The front springs of our mower are put in from above, through a round cup in a cast tower. This part closes the cup and holds the spring's upper end.

Take the cup's rim as datum. The rim is 34 mm across. An M26 × 1.5 thread runs from it 12 mm down. The spring is 20 mm outside, 81.5 mm long when free and 76 mm when fitted, and its upper end then stands 5 mm above the rim. It pushes up with 50 N at rest and about 150 N in a hard landing.

Fitters must be able to start the part by hand with the spring still loose, and service staff must open it without a special tool. It is in plain view and in the rain. 200,000 a year.

The spring has to be loose when the thread catches. The threaded spigot reaches 11 mm below the rim, so the cap starts 11 mm above its seat. The spring needs only the last 5.5 mm of that to be compressed.

The cap is hollow, about 21 mm inside, so the 20 mm spring runs up into it and bears on a ceiling 5 mm above the rim. The top is 3.5 mm thick. The thread is 6 mm long. Above it a relief 24 mm across lets the head seat on the rim. The wall there is still 1.5 mm, and 150 N over some 109 mm² is only 1.4 MPa.

It is die-cast in A380, and the spigot is turned and threaded afterwards. The head is 30 mm across, with rounded edges. A slot 2.4 mm wide takes a coin. Paint covers what shows.

CAD program (CadQuery, mm):

```python
"""Tower cap. Z points up along the spring; the cup's rim, on which the head seats, is at z = 14."""

from math import radians, tan
import cadquery as cq

CAP_CEILING = 19
CUP_TOP, CAP_THREAD, CAP_END, CAP_RELIEF = 14, 26, 3, 5


def make_tower_cap():
    top, r, neck = CAP_CEILING + 3.5, CAP_THREAD / 2, CUP_TOP - CAP_RELIEF
    spigot = [(r - 1, CUP_TOP), (r - 1, neck), (r, neck), (r, CAP_END + 0.8), (r - 0.8, CAP_END)]  # M26 x 1.5
    profile = (
        cq.Sketch()
        .polygon([(0, top), (12.5, top), (15, CUP_TOP + 2), (15.1, CUP_TOP), *spigot, (10.6, CAP_END), (10.2, CAP_CEILING), (0, CAP_CEILING), (0, top)])
        # the head's top corner and the bend above its rim
        .vertices(cq.selectors.BoxSelector((12, CUP_TOP + 1, -1), (16, top + 1, 1)))
        .fillet(1)
    )
    cap = cq.Workplane("XZ").placeSketch(profile).revolve(360, (0, 0), (0, 1))

    # slot for a coin
    floor = 1.2 - 1.6 * tan(radians(5))
    slot = (
        cq.Workplane("YZ")
        .polyline([(-1.2, top), (1.2, top), (floor, top - 1.6), (-floor, top - 1.6)])
        .close()
        .extrude(17, both=True)
    )
    return cap.cut(slot)


result = make_tower_cap()
```
